Where a robot's cable sleeve reaches the elbow, its wires branch inside an open pocket in the housing, and this part closes the pocket and guides the sleeve in. In the pocket's flat face, with x and z measured from the elbow axis, the rim spans x 135 to 256 and z 112 to 268 mm, with M4 threads 10 mm deep at (168, 260), (212, 259), (248, 222), (248, 158), (212, 121) and (146, 205), under a 0.4 mm gasket. The sleeve arrives at (113, 109), rising at 50°, through a rubber bush 44 mm wide and 47 mm high that stands outside the rim, on a closing bar flush with the face and under the same gasket; the bar has M4 threads 26.5 mm either side of the sleeve, 9 mm in from the mouth. It must keep out splashes and take knocks; 1,500 a year.

A deep shell with a spout would take many bends and welds in sheet. At 1,500 a year a metal die pays for itself, so I use gravity die-cast A356 with a 4.5 mm wall and machine only the rim and holes. The wall thins to 3.6 mm at the dome's front shoulder and to 4 mm over the spout. Beside the screw recesses it necks down to 2 mm at the rear screw and 1.5 mm next to the bush, but only for a short way, between thicker metal that feeds it.

The bush sets the depth: 47 mm inside plus the wall gives a dome 51.6 mm high; a band over the bush reaches 53 mm. The spout is 64 mm wide, which leaves room for a screw on each side of the bush.

The shape has to leave the die. The dome's lower walls lean 3°, and so does the spout's mouth, where the die halves shut against each other. The screw recesses are cast open towards the nearest edge, so the die needs no long, thin pins.

The six rim screws bear 7.6 mm above the gasket. An M4 × 16 then reaches 8 mm into the housing, short of the bottom of its thread. A round edge on the crown sheds knocks and coolant.

The model, in build123d:

```python
"""Cable cover.

x and z run from the elbow axis. The pocket's flat face lies at y = -150, and the cover stands out from it toward -y.
"""

import math
from collections import namedtuple
from functools import cache
from build123d import *

DRAFT = 1.2
LEAD_IN = 0.5
GASKET = 0.4
PITCH = {3: 0.5, 4: 0.7, 5: 0.8, 6: 1.0, 8: 1.25, 10: 1.5, 16: 1.5}
DRILL_POINT = 140
FORE = Vector(1, 0, 0)
LEFT = Vector(0, 1, 0)
RIGHT = Vector(0, -1, 0)
UP = Vector(0, 0, 1)
Holes = namedtuple("Holes", "kind d depth way spots sink", defaults=[None])
Seat = namedtuple("Seat", "way at steps sharp", defaults=[()])


def side(y):
    return Plane.XZ.offset(-y)


def facing(way, at=(0, 0, 0)):
    return Plane(origin=at, x_dir=LEFT if abs(way.X) > 0.9 else FORE, z_dir=way)


def polar(r, angle, centre=(0, 0)):
    return centre[0] + r * math.cos(math.radians(angle)), centre[1] + r * math.sin(math.radians(angle))


def rect(u0, u1, v0, v1, r=0):
    return [(u0, v0, r), (u1, v0, r), (u1, v1, r), (u0, v1, r)]


def shifted(spots, way, by):
    return [Vector(s) + way * by for s in spots]


BARREL_REAR = 130
POCKET_Y, COVER_OUT = -150, -202
POCKET = [(BARREL_REAR + 5, 112, 22), (256, 112, 52), (256, 268, 52), (BARREL_REAR + 5, 268, 30)]
POCKET_SCREWS = [(168, 260), (212, 259), (248, 222), (248, 158), (212, 121), (146, 205)]
POCKET_TAPS = Holes("tap", 4, 10, RIGHT, [(x, POCKET_Y, z) for x, z in POCKET_SCREWS])
COVER_WALL = 4.5
SPOUT_END, SPOUT_ANGLE, SPOUT_WIDTH, SPOUT_CHANNEL = (113, 109), 50, 64, 42
MOUTH_LEAN = 2  # the spout's mouth leans back this much more than its sides, so that the die shuts on it at over 3 degrees
SPOUT = Plane(origin=(SPOUT_END[0], POCKET_Y - GASKET, SPOUT_END[1]), x_dir=(math.cos(math.radians(SPOUT_ANGLE)), 0, math.sin(math.radians(SPOUT_ANGLE))), z_dir=RIGHT)
CABLE_COVER_HOLES = Holes("drill", 4.5, 8, RIGHT, shifted(POCKET_TAPS.spots, RIGHT, 8))
SPOUT_PLAN = [(0, -SPOUT_WIDTH / 2, 6), (72, -SPOUT_WIDTH / 2 + 4, 24), (72, SPOUT_WIDTH / 2 - 10, 20), (36, SPOUT_WIDTH / 2, 20), (0, SPOUT_WIDTH / 2, 6)]
SPOUT_SIDE = [(*polar(v, SPOUT_ANGLE + 90, polar(u, SPOUT_ANGLE, SPOUT_END)), r) for u, v, r in SPOUT_PLAN]
SPOUT_HOLES = Holes("drill", 4.5, 46, RIGHT, [SPOUT.from_local_coords((9, v, 45)) for v in (-26.5, 26.5)])


def outline(corners):
    """A face through corners (u, v) or (u, v, radius)."""
    spots, arcs = [Vector(c[0], c[1]) for c in corners], []
    for k, corner in enumerate(corners):
        p = spots[k]
        if len(corner) < 3 or not corner[2]:
            arcs.append((p,))
            continue
        a, b = (spots[k - 1] - p).normalized(), (spots[(k + 1) % len(spots)] - p).normalized()
        half = math.acos(a.dot(b)) / 2
        run = corner[2] / math.tan(half)
        arcs.append((p + a * run, p + (a + b).normalized() * (corner[2] / math.sin(half) - corner[2]), p + b * run))
    edges = []
    for arc, following in zip(arcs, arcs[1:] + arcs[:1]):
        if len(arc) == 3:
            edges.append(Edge.make_three_point_arc(*arc))
        if (following[0] - arc[-1]).length > 1e-6:
            edges.append(Edge.make_line(arc[-1], following[0]))
    return Face(Wire(edges))


def grown(corners, by):
    """The same corners with every side moved outward."""
    spots, out = [Vector(c[0], c[1]) for c in corners], []
    hand = math.copysign(1, sum(a.cross(b).Z for a, b in zip(spots, spots[1:] + spots[:1])))
    for k, corner in enumerate(corners):
        a, b = (spots[k] - spots[k - 1]).normalized(), (spots[(k + 1) % len(spots)] - spots[k]).normalized()
        p = spots[k] + (a + b).cross(UP) * (hand * by / (1 + a.dot(b)))
        radius = corner[2] if len(corner) > 2 else 0
        out.append((p.X, p.Y, radius and max(radius + by * math.copysign(1, hand * a.cross(b).Z), 1)))
    return out


def lean(height, draft=DRAFT):
    return abs(height) * math.tan(math.radians(draft))


def block(plane, corners, start, end, draft=0, edge=0, back_edge=0, far=None):
    """An outline drawn from start to end along the plane's normal, with draft away from the plane and rounded rims. A drafted one may end in the outline `far`."""
    heights = [start, 0, end] if draft and start * end < 0 else [start, end]
    if draft:
        solid = Solid.make_loft([(plane.offset(h) * outline(grown(far if far and h == end else corners, -lean(h, draft)))).outer_wire() for h in heights], ruled=True)
    else:
        solid = Solid.extrude(plane.offset(start) * outline(corners), plane.z_dir * (end - start))
    for height, radius in ((end, edge), (start, back_edge)):
        if radius:
            solid = solid.fillet(radius, [e for e in solid.edges() if all(abs(plane.to_local_coords(e @ t).Z - height) < 1e-3 for t in (0, 0.5, 1))])
    return solid


def spun(profile, way=UP, at=(0, 0, 0)):
    """A profile of (radius, height) or (radius, height, fillet) revolved about `way`."""
    return facing(way, at) * Solid.revolve(Plane.XZ * outline(profile), 360, Axis.Z)


def boss(d, height, way, at, edge=1.5):
    """A drafted boss whose top lies at `at`."""
    return spun([(0, 0), (d / 2, 0, edge), (d / 2 + lean(height, 2), -height), (0, -height)], way, at)


def drilled(holes):
    """Diameter and full depth of the drill that goes first."""
    if holes.kind == "tap":
        return round(holes.d - PITCH[holes.d] + 0.01, 1), holes.depth + 2 * PITCH[holes.d]
    if holes.kind == "ream":
        return round(holes.d - (0.2 if holes.d < 13 else 0.5), 1), holes.depth + 1
    return holes.d, holes.depth


def point_length(d):
    return d / 2 / math.tan(math.radians(DRILL_POINT / 2))


def cutters(feature):
    """What a seat or a set of holes takes away."""
    if isinstance(feature, Seat):
        profile, top = [(0, 0)], 0
        for d, depth in feature.steps:
            profile += [(d / 2, -top)] if d in feature.sharp else [(d / 2 + LEAD_IN, -top), (d / 2, -top - LEAD_IN)]
            profile.append((d / 2, -depth))
            top = depth
        profile[0:1] = [(0, 0.2), (profile[1][0], 0.2)]
        return [spun(profile + [(0, -top)], feature.way, feature.at)]
    d, depth = drilled(feature)
    mouth = [(0, feature.sink[1]), (feature.sink[0] / 2, feature.sink[1]), (feature.sink[0] / 2, 0), (feature.d / 2, 0)] if feature.sink else [(0, 1.5), (feature.d / 2, 1.5)]
    finish = [] if feature.kind == "drill" else [(feature.d / 2, -feature.depth), (d / 2, -feature.depth)]
    return [spun(mouth + finish + [(d / 2, -depth), (0, -depth - point_length(d))], feature.way, spot) for spot in feature.spots]


def blend(builder, radius):
    """Rounds the inside corners that the last feature made."""
    def hollow(edge):
        first, *others = (face.normal_at(edge @ 0.5) for face in builder.faces() if any(edge.is_same(e) for e in face.edges()))
        return any(first.get_angle(other) > 12 and builder.part.is_inside(edge @ 0.5 + (first - other).normalized() * 0.1) for other in others)

    new = {edge @ 0.5 for edge in builder.edges(Select.NEW)}
    fillet([edge for edge in builder.edges() if edge @ 0.5 in new and hollow(edge)], radius)


def recesses(holes, corners, d, height):
    """Cast pockets for the screw heads over a set of holes, open toward the nearest edge of the cover."""
    rim, r = (side(holes.spots[0].Y) * outline(corners)).outer_wire(), d / 2
    notch = [(-r, -r, r - 0.1), (12, -r - 0.5), (12, r + 0.5), (-r, r, r - 0.1)]
    return [block(Plane(spot, rim.closest_points(spot)[0] - spot, holes.way), notch, 0, height, -2) for spot in holes.spots]


def machine(*features):
    for feature in features:
        add(cutters(feature), mode=Mode.SUBTRACT, clean=False)


def cover_dome(wall):
    """The outside of the cable cover, or with a wall the room in it."""
    seam, (rear, low, _), _, (front, high, _), _ = POCKET_Y - GASKET, *POCKET
    crown = [(rear + 3, low + 24, 22), (front - 30, low + 24, 36), (front - 30, high - 20, 36), (rear + 3, high - 20, 22)]
    tiers = [(seam + wall, grown(POCKET, -wall)), (seam - 12, grown(POCKET, -wall - 0.6)), (COVER_OUT + wall, grown(crown, -wall))]
    dome = Solid.make_loft([(side(y) * outline(corners)).outer_wire() for y, corners in tiers], ruled=True)
    return dome.fillet(16 - wall, dome.edges().group_by(Axis.Y)[0])


@cache
def cable_cover_outside():
    with BuildPart() as cover:
        add(cover_dome(0))
        add(block(SPOUT, SPOUT_PLAN, 0, 51, 1, 4, far=[(max(u, MOUTH_LEAN), v, r) for u, v, r in SPOUT_PLAN]))
        blend(cover, 6)
        add(block(SPOUT.offset(44), rect(1.2 + MOUTH_LEAN, 18, 1.2 - SPOUT_WIDTH / 2, SPOUT_WIDTH / 2 - 1.2, 5), 0, 9, 3, 2))  # band over the bush
        add([*recesses(CABLE_COVER_HOLES, POCKET, 8.5, 46), *recesses(SPOUT_HOLES, SPOUT_SIDE, 7.5, 12)], mode=Mode.SUBTRACT)
    return cover.part


@cache
def cable_cover_room():
    with BuildPart() as room:
        add(cover_dome(COVER_WALL))
        add([boss(17, 58, LEFT, spot, 0) for spot in shifted(POCKET_TAPS.spots, LEFT, 4)], mode=Mode.SUBTRACT)
        add(block(SPOUT, [(-10, -SPOUT_CHANNEL / 2 - 1), (66, -SPOUT_CHANNEL / 2 - 1, 20), (66, SPOUT_CHANNEL / 2 - 5, 16), (36, SPOUT_CHANNEL / 2 + 1, 20), (-10, SPOUT_CHANNEL / 2 + 1)], 0, 47, 1))
    return room.part


with BuildPart() as cover:
    add(cable_cover_outside())
    add(cable_cover_room(), mode=Mode.SUBTRACT)
    machine(CABLE_COVER_HOLES, SPOUT_HOLES)

result = cover.part
```
